- Spring detent that holds one leg of a pool robot's sliding handle in any of four places.
- Datum: the straight line along which the axis of the leg's 14 mm round stub slides. The places are at −44, −22, 0 and 22 mm.
- Seats: slits at both ends, from 3.9 to 6.2 mm below the line, with end walls at −62.95 and 40.45 mm. Each supports about the last 3 mm of the strip.
- The slits are 30.2 mm deep along the stub's axis.
- Free room reaches 11 mm below the line.
- A push of 10 to 40 N by hand should move the leg to the next place, without rattle once there.
- A separate rail takes the lifting load.
- Wet, chlorinated, sunny; 40,000 needed yearly.

A beam held at both ends can be the spring and the notches in one piece. I mould it in PBT-GF30, which is stiff, takes up little water and cannot rust as a steel leaf might.

The strip is 102.9 mm long and 30 mm wide, with a flat underside and four notches 22 mm apart. It is 1.8 mm thick under the notches and 3 mm between them, and tapers to 1.6 mm at the ends that lie in the slits. In a notch the stub presses it down by 0.5 mm, which removes rattle. Between notches it must give way by 1.7 mm.

Over the 96.5 mm free span, at 9,500 MPa, that takes about 27 to 65 N, or 16 to 38 N/mm, depending on the place; draft, which thins the strip by 0.26 mm at its edges, is counted in. The notch flanks slope at 30°, but the round stub leaves them for their top corners once the strip is down 0.8 mm. The push along the slot peaks a little later, at 1.2 mm, where the stub meets the corner at 22°: with a friction of 0.2 it is 19 to 46 N × 0.66 = about 13 to 30 N, within the 10 to 40 N asked. The highest bending stress is 882 N·mm / 13.0 mm³ = 68 MPa, under an end notch, about half the material's strength. At rest in an end notch about 25 MPa remain, so creep will take part of the 0.5 mm, but not all of it. When the stub stands at the edge of an end notch, the next notch sags 2.4 mm, and its underside comes to 8.3 + 2.4 = 10.7 mm below the line, 0.3 mm inside the free room.

A wavy leaf, 1.6 mm thick throughout and with notches 2.1 mm deep, would be plainer, but its push peaks at only 5 to 10 N, and it sags to 11.6 mm, 0.6 mm beyond the free room. At 2.2 mm thick it would give 13 to 29 N, but reach 12.2 mm. So the notches are only 1.2 mm deep, and the strip is solid between them, which stiffens it without taking more room.

The model, in build123d:

```python
"""Latch strip. A flat-bottomed leaf with a notch for each place of the handle."""

import math
from build123d import *

DRAFT = 0.7
ROUND = -1  # as a corner's radius: as large as its neighbours allow
STUB_D = 14
SHIFT_PITCH = 22
SHIFT_NOTCHES = (-2, -1, 0, 1)
STRIP_T, STRIP_W, STRIP_PRELOAD, STRIP_BUMP, STRIP_ENDS = 1.8, 30, 0.5, 1.7, (-62.7, 40.2)  # the first: under a notch
TONGUE_L, TONGUE_V = 4, (-6, -4.4)  # the ends that lie in the slits: length, underside and top


def tan(angle):
    return math.tan(math.radians(angle))


def point(u, v, w, axis):
    """(u, v) across the axis and w along it."""
    return Vector(*{"X": (w, u, v), "Y": (u, w, v), "Z": (u, v, w)}[axis])


def outline(points, w=0, axis="Z", grow=0):
    """A closed wire through corners (u, v) or (u, v, radius), moved outward by grow."""
    flat = [Vector(p[0], p[1]) for p in points]
    sense = math.copysign(1, sum(a.cross(b).Z for a, b in zip(flat, flat[1:] + flat[:1])))
    corners = []
    for k, p in enumerate(flat):
        before, after = p - flat[k - 1], flat[(k + 1) % len(flat)] - p
        a, b = before.normalized(), after.normalized()
        turn = math.atan2(a.cross(b).Z, a.dot(b))
        lean, r = math.tan(abs(turn) / 2), points[k][2] if len(points[k]) > 2 else 0
        p = p + Vector(a.Y + b.Y, -a.X - b.X) * (sense * grow / (1 + a.dot(b)))
        if r and lean > 1e-4:
            r = 0.45 * min(before.length, after.length) / lean if r == ROUND else r
            r = max(r + math.copysign(1, turn) * sense * grow, 0.2)
            corners.append([p - a * r * lean, p + (b - a).normalized() * r * (math.hypot(1, lean) - 1), p + b * r * lean])
        else:
            corners.append([p])
    corners, edges = [[point(q.X, q.Y, w, axis) for q in c] for c in corners], []
    for c, following in zip(corners, corners[1:] + corners[:1]):
        edges += [Edge.make_three_point_arc(*c)] if len(c) > 1 else []
        edges.append(Edge.make_line(c[-1], following[0]))
    return Wire(edges)


def prism(points, start, end, axis="Z", draft=DRAFT, grow=0):
    """An outline extruded from start to end, narrowing by the draft."""
    root = outline(points, start, axis, grow)
    if not draft:
        return Solid.extrude(Face(root), point(0, 0, end - start, axis))
    return Solid.make_loft([root, outline(points, end, axis, grow - abs(end - start) * tan(draft))], ruled=True)


low, high = STRIP_PRELOAD - STUB_D / 2, STRIP_BUMP - STUB_D / 2
(first, last), (foot, head) = STRIP_ENDS, TONGUE_V
notches = [(k * SHIFT_PITCH + u, v) for k in SHIFT_NOTCHES for u, v in ((-3.9, high), (-1.8, low), (1.8, low), (3.9, high))]
top = [(first, head), (first + TONGUE_L, head), *notches, (last - TONGUE_L, head), (last, head)]
under = [(first, foot), (first + TONGUE_L, foot), (notches[0][0], low - STRIP_T), (notches[-1][0], low - STRIP_T), (last - TONGUE_L, foot), (last, foot)]  # flat, so that the strip is thick between its notches
with BuildPart() as piece:
    add([prism(top + under[::-1], 0, way * STRIP_W / 2, draft=0.5) for way in (1, -1)])

result = piece.part
```
